Each end of the lower arm's travel needs a solid block behind a polyurethane buffer. An ear on the arm hits the buffer; your block passes the blow to the iron turret.

Measure from the floor of the slot that the block stands in. The slot is 50.1 mm wide and 11 mm deep, and its walls face the blow. The buffer is bought: 50 mm in diameter, 30 mm long, with an M10 stud of 20 mm. Its axis is 52 mm above the floor and 190 mm from the shoulder axis. A lug on the arm sweeps past 80 mm above the floor.

Worst case is peak drive torque plus the arm's weight: (11,100 + 2,790) N m / 0.19 m = 73 kN along the buffer's axis. You may put threads in the turret. Two per robot, 400 a year.

The blow of 73 kN arrives 52 mm up, so the block must neither slide nor tip. The slot stops it from sliding: 73 kN on the 50 × 11 mm of wall between the rounded corners is about 130 MPa in compression, which iron bears. Screws alone would have to hold that force by friction.

Two M12 screws keep it from tipping. They stand 37 mm from the heel, so each takes 73 × 46.5 / 37 / 2 = 46 kN, below the 55 kN preload of a class 12.9 screw.

The block is 56 × 50 × 76 mm, sawn from C45 flat bar, faced and drilled. At the slot's mouth it bends with 73 kN × 41 mm, about 150 MPa with the screw holes taken off. Counterbores sink the heads, and the top stays 4 mm under the passing lug. An M10 thread, 23 mm deep, takes the buffer's stud.

CAD program (CadQuery, mm):

```python
"""Shoulder stop."""

import math
import cadquery as cq

DRILL_POINT = 140
PITCH = {3: 0.5, 4: 0.7, 5: 0.8, 6: 1, 8: 1.25, 10: 1.5, 12: 1.75, 16: 2}
CLEARANCE = {3: 3.4, 4: 4.5, 5: 5.5, 6: 6.6, 8: 9, 10: 11, 12: 13.5, 16: 17.5}
COUNTERBORE = {5: 10, 6: 11, 8: 15, 10: 18, 12: 20, 16: 26}


def stop(
    size,
    screw,
    screws,
    buffer,  # diameter, length, stud and its length
    rise,  # of the buffer's axis
):
    """A steel block that stands on z = 0, with a round polyurethane buffer screwed into its +Y face."""
    return (
        cq.Workplane("XY")
        .box(*size, centered=(True, True, False))
        .edges("|Z")
        .fillet(BUFFER_CORNER)
        .faces(">Z")
        .workplane(origin=(0, 0, size[2]))
        .pushPoints(screws)
        .cboreHole(CLEARANCE[screw], COUNTERBORE[screw], screw + 1)
        .cut(stud_tap((0, size[1] / 2, rise), buffer[2], buffer[3] + 3))
    )


def stud_tap(spot, d, depth):
    pitch = PITCH[d]
    r, core = d / 2, round(d - pitch, 1) / 2
    end = drill_depth(depth, pitch)
    return (
        cq.Workplane("XY", origin=spot)
        .polyline([(0, 0), (r, 0), (r, -depth), (core, -depth), (core, -end), (0, -end - point_length(2 * core))])
        .close()
        .revolve(360, (0, 0, 0), (0, 1, 0))
    )


BUFFER_CORNER = 3
SHOULDER_STOP = (56, 50, 76), 12, [(-15, 12), (15, 12)], (50, 30, 10, 20), 52


def drill_depth(depth, pitch):
    """How far the drill's full diameter goes in a blind hole."""
    return depth + 2 * pitch


def point_length(d, point=DRILL_POINT):
    return d / 2 / math.tan(math.radians(point / 2))


result = stop(*SHOULDER_STOP)
```
